The outer half of a cover for a powered knee on a child's right leg meets the inner half at the mid-plane. From the knee axis (rearward, up, in mm), the mechanism, with the knee straight, lies within −215 to 35 and −35 to 185, up to 30 mm from the mid-plane, 32 mm at the screw heads on the cross bars' ends, or 35 mm at an angle sensor on the axis. M5 screws enter 12 mm square cross bars, 10.5 mm off the mid-plane, at (−207, 120), (−95, −4) and (−70, 111), from 190°, 246° and 73° (0° is rearward, 90° up), and one the side plate, whose face is 30 mm out, at (13, 42). On that plate a cuff block, 17 mm thick, fills −34 to 26 and 69 to 99; its 12 mm square rod slides fore and aft, 38 mm out, and its 10.6 mm lever boss is at (12, 84). A 14 × 24 mm thigh bar leaves at the top, from −19 to 5, the 28 mm thick shank below, bending 80° rearward. The shank's drive lever, as thick, reaches 60 mm forward of the axis, and in that bend swings down out of the cover, to −58. A cable bush needs a vertical 15 mm hole at (−188, 192). 100 a year.

A rounded shell with bosses, slots and a local bulge would need a complex mould; at 100 a year it is printed in PA12 powder and painted. The wall is 3 mm, and the side is drawn in toward a flat crown, 40 mm from the mid-plane, so the side itself doesn't catch clothing; the cuff's clamping lever, which stands outside it, still can.

The cuff block stands further out than that, so a ridge rises to 49.5 mm over it, with 0.5 mm of clearance round the block. The wall there is only 2 mm, and 1.7 mm along the block's upper edge. A slot 14 mm high lets the rod slide, and an 11.5 mm hole passes the lever's boss.

Each screw has a pad under the wall that rests on its bar or plate, with a spot-faced seat. The shell is therefore clamped on metal and its wall isn't bent. Half of each opening is cut at the mid-plane: for the thigh bar above, the cable bush in front, and the shank below, where the cut is long enough for 80° of bend and for the drive lever. The two halves close round all three.

The shank's opening could trap fingers. With its rear edge 18 mm above the axis, just clear of the shank, the shank would come within 10 mm of that edge at 80°, and its upper end, behind the axis, within 8 mm as the knee straightens. An edge at 33 mm would suit the bent shank, but leave only 15 mm to its upper end. The edge therefore stands 47 mm above the axis, which leaves at least 25 mm through the whole bend.

As the knee bends, the lever also passes 13 mm from the opening's front edge, and both lever and shank pass 1.5 mm from its sides. From behind, a finger can reach the thigh bar's lower end, about 30 mm in, and the shank's upper end passes within 3 mm under it. At all these places only a gaiter keeps fingers out, so the knee must not be powered without it. It is asked of the soft parts' designer: stretch fabric, 135 mm long in front and 100 mm behind when drawn out, closed round the shank 50 mm below the axis, above the foot lifter's arm, which at the shortest shank begins at 59 mm. Its hem is pressed onto hook tape, 15 mm wide, glued outside round the opening; the tape ends at the mid-plane, so the halves still come apart. The inner half's designer is asked for the same rear edge and tape.

CAD program (CadQuery, mm):

```python
"""Right outer knee shell."""

import math
import cadquery as cq

CLEAR = {3: 3.4, 4: 4.5, 5: 5.5, 6: 6.6, 8: 9, 10: 11, 12: 13.5}
LINK_HALF = 14
CHEEK_OUT = 30
COVER_T = 3
KNEE_BRIDGES = [(-207.5, 120, 190), (-95.5, -4.4, 246), (-70, 110.6, 73)]
BRIDGE = 12
BRIDGE_HOLE_X = 10.5
KNEE_SEAT = 14.5
KNEE_SIDE_SCREW = (13, 42)
KNEE_SIDE_SEAT = 39
KNEE_GLAND = (-188, 192)
KNEE_PROFILE = [(-197, 192), (-217, 176), (-225, 146), (-222, 112), (-199, 58), (-158, 15), (-102, -19), (-42, -36), (0, -38), (28, -29), (38, 0), (38, 45), (38, 84), (30, 109), (5, 117), (-45, 121), (-85, 133), (-120, 154), (-155, 179), (-177, 191)]
KNEE_CROWN, KNEE_COVER_HALF = [(0, 0), (0.25, 0.2), (0.5, 0.9), (0.7, 2), (0.87, 4.8), (0.97, 10), (1, 15)], 40
BLOCK_ROD_X = 8
THIGH_BLOCK_Y = (-46, 14)
THIGH_BLOCK_T = 17
CUFFS = {"Thigh": ("knee frame", CHEEK_OUT, 12, 84, 40, 50)}  # link, its face, block's y and z, cuff's radius and height


def block(low, high):
    """A box between two opposite corners."""
    size = [b - a for a, b in zip(low, high)]
    return cq.Workplane("XY", origin=low).box(*size, centered=False)


def beside(path, by):
    """The corners of a closed path, moved to its left."""
    points, moved = [cq.Vector(*c) for c in path], []
    for i, here in enumerate(points):
        before = (here - points[i - 1]).normalized()
        after = (points[(i + 1) % len(points)] - here).normalized()
        point = here + cq.Vector(0, 0, 1).cross(before + after) * (by / (1 + before.dot(after)))
        moved.append((point.x, point.y))
    return moved


def cover_boss(body, origin, way, foot, seat_at):
    """A pad under a cover's wall, with a spot face and a hole for an M5 screw."""
    x_dir = (0, 1, 0) if way == (1, 0, 0) else (1, 0, 0)
    plane = cq.Plane(origin=origin, xDir=x_dir, normal=way)

    def cylinder(d, start, end):
        return cq.Workplane(plane).workplane(offset=start).circle(d / 2).extrude(end - start)

    return (
        body.union(cylinder(14, foot, seat_at - 0.3))
        .cut(cylinder(11.5, seat_at, seat_at + 6))
        .cut(cylinder(CLEAR[5], foot - 1, seat_at + 1))
    )


def knee_form(wall):
    """Half of the knee cover, on +x: its side view, drawn in toward the flat of its side."""
    steps = [0]
    for a, b in zip(KNEE_PROFILE, KNEE_PROFILE[1:] + KNEE_PROFILE[:1]):
        steps.append(steps[-1] + math.dist(a, b))
    sections = []
    for share, inset in KNEE_CROWN:
        across = share * (KNEE_COVER_HALF - wall)
        points = [cq.Vector(across, y, z) for y, z in beside(KNEE_PROFILE, inset + wall * (1 - share ** 8))]
        edge = cq.Edge.makeSpline(points, periodic=True, parameters=steps)
        sections.append(cq.Wire.assembleEdges([edge]))
    return cq.Workplane(obj=cq.Solid.makeLoft(sections))


def knee_shell():
    _, _, block_y, rod_z, _, _ = CUFFS["Thigh"]
    ridge = (
        cq.Workplane("YZ", origin=(26, 0, 0))
        .polyline([
            (-132, rod_z - 14), (-58, rod_z - 14), (-36, rod_z - 22), (35, rod_z - 22),
            (35, rod_z + 20), (-36, rod_z + 20), (-58, rod_z + 14), (-132, rod_z + 14),
        ])
        .close()
        .extrude(49.5 - 26)
    )
    ridge = (
        ridge.edges("|X").edges(cq.selectors.BoxSelector((0, -60, 0), (60, -30, 150))).fillet(30)
        .edges("|X and <Y").fillet(12)
        .edges("|X and >Y").fillet(9)
        .edges(">X").fillet(6)
    )
    shell = knee_form(0).union(ridge).cut(knee_form(COVER_T))

    rod_way = block(
        (CHEEK_OUT - 9, -124, rod_z - 7),
        (CHEEK_OUT + BLOCK_ROD_X + 7, 40, rod_z + 7),
    ).edges("|Y").fillet(4)
    block_room = block(
        (28, block_y + THIGH_BLOCK_Y[0] - 0.5, rod_z - 15.5),
        (CHEEK_OUT + THIGH_BLOCK_T + 0.5, block_y + THIGH_BLOCK_Y[1] + 0.5, rod_z + 15.5),
    ).edges("|X").fillet(3)
    screw_hole = cq.Workplane("YZ", origin=(28, block_y, rod_z)).circle(11.5 / 2).extrude(50 - 28)
    shell = shell.cut(rod_way).cut(block_room).cut(screw_hole)

    for y, z, angle in KNEE_BRIDGES:
        way = (0, math.cos(math.radians(angle)), math.sin(math.radians(angle)))
        shell = cover_boss(shell, (BRIDGE_HOLE_X, y, z), way, BRIDGE / 2, KNEE_SEAT)
    shell = cover_boss(shell, (0, *KNEE_SIDE_SCREW), (1, 0, 0), CHEEK_OUT, KNEE_SIDE_SEAT)

    shell = shell.cut(block((-9, -21, 105), (9, 7, 130)).edges("|Z").fillet(2))
    shell = shell.cut(block((-1, -68, -45), (LINK_HALF + 1.5, 45, 47)))  # its rear edge stays 25 mm off the shank; a gaiter closes it
    gland = cq.Workplane("XY", origin=(0, KNEE_GLAND[0], KNEE_GLAND[1] - 12)).circle(15 / 2).extrude(17)
    return shell.cut(gland)


piece = knee_shell()

result = piece.mirror("YZ")
```
